In a solder wire feeder, a driven roller turns a second wheel through two equal gears. This is that gear: two a feeder, two feeders a machine, 1,200 a year.

- The shafts are parallel and turn at equal speed in opposite directions. Their centres are 16.00 mm apart and may open to 16.26 mm as the wire pushes the wheel away. The teeth must stay in mesh throughout.
- Each gear sits on a seat of 8.02 mm diameter and 4 mm length, against a hub of 13 mm.
- The motor can give 0.4 N m at stall; normal speed is about 63 rpm.
- For some wires one shaft's gear stands 2 mm further out than the other.
- It runs dry, in flux fume.

Equal gears on 16 mm centres have a pitch diameter of 16 mm; what is open is the tooth. Module 0.8 with 20 teeth keeps a contact ratio of 1.25 when the centres open to 16.26. Module 0.5 with 32 teeth would be down to 1.18, on weaker teeth.

The teeth are thinned by 0.08 mm, so the pair has play at 16.00 and can't bind.

The face is 4 mm wide, as long as the seat. With one gear set 2 mm out, only 2 mm mesh. At stall the tooth force is 0.4 N m / 8 mm = 50 N, and 50 / (2 × 0.8 × 0.32) = 98 MPa at the root, less than half the yield of half-hard brass.

Brass runs dry at this speed and is quick to turn, ream and hob. The bore is 8.00 mm, so the gear is pressed on with 0.02 mm and needs no key or screw. A bore of 7.98 mm would be too tight: the seats are steel, and with 0.04 mm the brass at the bore would see 390 MPa on a hollow seat and 480 MPa on a solid one, over its yield of about 310 MPa. Brass strained so far may crack in flux fume. The 0.02 mm halves the stress, to 240 MPa at most, and at a friction of 0.1 still holds over 2 N m, against the motor's 0.4 N m. Between bore and tooth root, 3 mm of metal remains.

The model, in CadQuery:

```python
"""Feed gear."""

import math
import cadquery as cq

GEAR_MODULE = 0.8
GEAR_TEETH = 20
GEAR_W = 4
GEAR_BACKLASH = 0.08
GEAR_BORE = 8  # 0.02 under its seat: more would strain the brass past its yield


def make_feed_gear():
    pitch_r, pressure = GEAR_MODULE * GEAR_TEETH / 2, math.radians(20)
    base_r, tip_r, root_r = pitch_r * math.cos(pressure), pitch_r + GEAR_MODULE, pitch_r - 1.25 * GEAR_MODULE

    def flank(r, side):
        angle = math.acos(min(base_r / r, 1))
        half = (math.pi * GEAR_MODULE / 2 - GEAR_BACKLASH) / (2 * pitch_r) + math.tan(pressure) - pressure - math.tan(angle) + angle
        return (r * math.cos(half), side * r * math.sin(half))

    radii = [root_r - 0.2] + [base_r + (tip_r - base_r) * k / 4 for k in range(5)]
    tooth = (
        cq.Workplane("XY")
        .polyline([flank(r, -1) for r in radii] + [flank(r, 1) for r in reversed(radii)])
        .close()
        .extrude(GEAR_W)
    )
    gear = cq.Workplane("XY").circle(root_r).extrude(GEAR_W)
    for k in range(GEAR_TEETH):
        gear = gear.union(tooth.rotate((0, 0, 0), (0, 0, 1), k * 360 / GEAR_TEETH))
    # pressed on its roller or wheel, up to the hub
    return gear.cut(cq.Workplane("XY").circle(GEAR_BORE / 2).extrude(GEAR_W))


result = make_feed_gear()
```
